Needed: 300 pins a year, one for each grapple. The pin joins a jaw to its hydraulic cylinder and to two linkage bars.

From the jaw's middle, symmetrically to both sides, it passes through:
- the cylinder's eye, out to 20 mm
- a lug from 21 to 31, with a boss on it to 55
- a bar's eye, from 56 to 86
- an outer lug, from 87 to 97

All holes are 25 mm. The eyes have greased bronze bushes and swing on the pin; the pin itself must stay still in the lugs. For that, a small block is welded to one outer lug. It is 5 mm high, and its face is 15 mm from the pin's axis.

The cylinder pushes with 52 kN; each bar can add 35 kN. The frame's walls stand 128 mm from the middle. It gets wet and gritty.

Bending between the two middle lugs sets the strength. With 52 kN spread over a 40 mm eye and supports 26 mm from the middle, the moment is 26 kN × 16 mm = 416 N m, or 275 MPa in a 24.9 mm pin. Quenched and tempered 42CrMo4 carries that with reserve. The pin is turned, induction-hardened against grit, ground and plated.

A 35 × 5 mm head bears on one outer lug. Its flat, 14 mm from the axis, meets the welded block after 1 mm and stops the pin turning, so wear stays in the bushes.

At the other end an M16 × 1.5 thread, 25 mm long, takes a washer and lock nut. The grip is 195 mm on 194 mm of lugs, so the nut clamps against the pin's shoulder and never squeezes the jaw. The thread ends 5 mm short of the frame's wall. A rounded neck under the head gives the grinding wheel room to run out.

The model, in build123d:

```python
"""Drive pin."""

from build123d import *

LEAD_IN = 1
PIN_D = 25
PIN_PLAY = 0.1
LUG_T = 10
OUTER_LUG_X = 87
PIN_HEAD_D, PIN_HEAD_T, PIN_HEAD_FLAT, PIN_END_PLAY = 35, 5, 14, 1
PIN_NECK_D, PIN_NECK_R = 22.4, 1.5  # grinding relief under the head
PIN_THREAD = 16
PIN_THREAD_L = 25
PIN_RELIEF = (13.7, 2.5)
DRIVE_GRIP = 2 * (OUTER_LUG_X + LUG_T) + PIN_END_PLAY


def half_section(outside, inside=()):
    """The face that a turned piece is revolved from; both lists hold (diameter, z) with z rising."""
    inside = inside or [(0, outside[0][1]), (0, outside[-1][1])]
    with BuildSketch(Plane.XZ) as sketch:
        with BuildLine():
            Polyline([(d / 2, z) for d, z in [*outside, *reversed(inside)]], close=True)
        make_face()
    return sketch.sketch


def groove_section(groove, mouth):
    """The face of a groove (diameter, start, width) that opens to the diameter mouth."""
    d, start, width = groove
    return half_section([(max(d, mouth), start), (max(d, mouth), start + width)], [(min(d, mouth), start), (min(d, mouth), start + width)])


def pin_outside(grip):
    """A headed pin from z = 0 under its head, with a threaded end."""
    d, end = PIN_D - PIN_PLAY, grip + PIN_THREAD_L
    return [(PIN_HEAD_D - 2, -PIN_HEAD_T), (PIN_HEAD_D, 1 - PIN_HEAD_T), (PIN_HEAD_D, 0), (d, 0), (d, grip - LEAD_IN), (d - 2 * LEAD_IN, grip),
            (PIN_THREAD, grip), (PIN_THREAD, end - 1.2), (PIN_THREAD - 2.4, end)]


grip = DRIVE_GRIP

with BuildPart() as part:
    revolve(half_section(pin_outside(grip)), Axis.Z)
    revolve(groove_section((PIN_RELIEF[0], grip, PIN_RELIEF[1]), PIN_THREAD + 1), Axis.Z, mode=Mode.SUBTRACT)
    with Locations((0, 0, PIN_NECK_R)):
        Torus(PIN_NECK_D / 2 + PIN_NECK_R, PIN_NECK_R - 0.01, mode=Mode.SUBTRACT)
    with Locations((PIN_HEAD_FLAT, 0, 0)):
        Box(PIN_HEAD_D, PIN_HEAD_D, PIN_HEAD_T, align=(Align.MIN, Align.CENTER, Align.MAX), mode=Mode.SUBTRACT)

result = part.part
```
